A slim brace steadies a drone's frame, and each of its ends must be fixed to a glass-faced carbon tube of 25 ±0.15 mm outside and 22 mm inside, anywhere along its length and without drilling it. Take the tube's axis as datum, with the brace square to it. The brace ends in a flat eye 6 mm thick and 25 mm wide, centred on the tube's axis, its faces parallel to the tube. Its 6.6 mm hole lies 35 mm from that axis and its tip 11 mm nearer. Allow for 300 N along the brace when someone steadies the aircraft by it. It lives outdoors; 120 a year.

With no holes allowed in the tube, the part has to grip by friction, yet a 1.5 mm carbon wall mustn't be pinched at one spot. A slit ring 20 mm wide spreads the grip. Its bore is 25 mm, and a 3 mm slit lets it open or close over the tube's tolerance, drawn together by one M5 screw 10.5 mm below the bore. Chamfered bore edges keep it from scoring the laminate.

Opposite the slit stands an 8 mm tongue. Its face is 3 mm off the tube's axis, so the 6 mm eye lies centred and the brace pulls through the axis. An M6 thread goes through the tongue. The 300 N acts 7 mm from the tongue's middle and bends it by 2.1 N m, which with the pull itself makes 17 MPa across the threaded hole.

The ring is 4.5 mm thick, and the fillet at the tongue's foot still ends 3.5 mm short of the eye's tip. It is milled from 6061 with 3.5 mm inside radii for the cutter, then anodised. The tube's glass face parts it from the carbon, which would otherwise corrode it outdoors.

CAD program (build123d, mm):

```python
"""Brace collar."""

import math
from collections import namedtuple
from build123d import *

X = Vector(1, 0, 0)
Y = Vector(0, 1, 0)
BOTH = (1, -1)
DOWN = (Align.CENTER, Align.CENTER, Align.MAX)
PITCH = {3: 0.5, 4: 0.7, 5: 0.8, 6: 1, 8: 1.25, 10: 1.5, 12: 1.5, 16: 1.5}  # M12 and M16 fine
CLEAR = {3: 3.4, 4: 4.5, 5: 5.5, 6: 6.6, 8: 9}
COLLAR_W, COLLAR_WALL, COLLAR_EAR, COLLAR_SLIT, COLLAR_FILLET, COLLAR_LEAD_IN = 20, 4.5, 10, 3, 3.5, 0.5
COLLAR_SCREW_DROP, COLLAR_DROP = 10.5, 16.5  # below the bore
TONGUE_T, TONGUE_END = 8, 10
ROD_D = 25
EYE_T = 6
ROD_PIN = 35
Drilled = namedtuple("Drilled", "at along d depth thread reamed", defaults=(0, False))


def plain(at, along, d, depth):
    return Drilled(Vector(at), along, d, depth)


def tapped(at, along, m, thread):
    """A thread of that depth, drilled three pitches deeper."""
    return Drilled(Vector(at), along, m, thread + 3 * PITCH[m], thread)


def facing(at, out, x=None):
    """The place at a point whose z points out of the work."""
    return Plane(origin=at, z_dir=out, x_dir=x).location


def cut_holes(holes):
    drills = [(h, (h.d - PITCH[h.d]) if h.thread else h.d, h.depth) for h in holes] + [(h, h.d, h.thread) for h in holes if h.thread]
    add([Solid.make_cylinder(d / 2, depth, Plane(h.at, z_dir=h.along)) for h, d, depth in drills], mode=Mode.SUBTRACT)


def round_inside_corners(sketch, radius, where=lambda corner: True):
    """The sketch with a cutter's radius in each hollow corner of its outline."""
    face = sketch.face()
    rim = face.outer_wire()
    edges = rim.order_edges()
    turns = [(b @ 0, (a % 1).cross(b % 0).Z) for a, b in zip(edges, [*edges[1:], edges[0]])]
    sense = math.copysign(1, sum((e @ 0).cross(e @ 0.5).Z + (e @ 0.5).cross(e @ 1).Z for e in edges))
    hollow = [rim.vertices().sort_by_distance(corner)[0] for corner, turn in turns if turn * sense < -0.05 and where(corner)]
    return Sketch([face.fillet_2d(radius, hollow)])


Collar = namedtuple("Collar", "bore arms holes")  # arms: y0, y1, z0, z1 of each tongue
TONGUE = (-EYE_T / 2 - TONGUE_T, -EYE_T / 2)


def tongue_collar(bore, pin):
    return Collar(bore, [(*TONGUE, 0, pin + TONGUE_END)], [tapped((0, TONGUE[1], pin), -Y, 6, TONGUE_T)])


BRACE_COLLAR = tongue_collar(ROD_D, ROD_PIN)


def collar_outline(collar):
    with BuildSketch() as outline:
        Circle(collar.bore / 2 + COLLAR_WALL)
        for y0, y1, z0, z1 in [*collar.arms, (-COLLAR_EAR, COLLAR_EAR, -collar.bore / 2 - COLLAR_DROP, 0)]:
            with Locations((y0, z0)):
                RectangleRounded(y1 - y0, z1 - z0, 2, align=Align.MIN)
    return round_inside_corners(outline.sketch, COLLAR_FILLET)


def collar_screw(collar):
    return Vector(0, COLLAR_EAR, -collar.bore / 2 - COLLAR_SCREW_DROP)


def collar_holes(collar):
    at = collar_screw(collar)
    return [plain(at, -Y, CLEAR[5], COLLAR_EAR - 1), tapped(at - Y * 2 * COLLAR_EAR, Y, 5, COLLAR_EAR), *collar.holes]


collar = BRACE_COLLAR

with BuildPart() as part:
    with BuildSketch(Plane.YZ):
        add(collar_outline(collar))
        Circle(collar.bore / 2, mode=Mode.SUBTRACT)
        Rectangle(COLLAR_SLIT, 2 * collar.bore, align=(Align.CENTER, Align.MAX), mode=Mode.SUBTRACT)
    extrude(amount=COLLAR_W / 2, both=True)
    with Locations(*[facing(X * s * COLLAR_W / 2, X * s) for s in BOTH]):
        Cone(collar.bore / 2 - 1, collar.bore / 2 + COLLAR_LEAD_IN, 1 + COLLAR_LEAD_IN, align=DOWN, mode=Mode.SUBTRACT)
    cut_holes(collar_holes(collar))

result = part.part
```
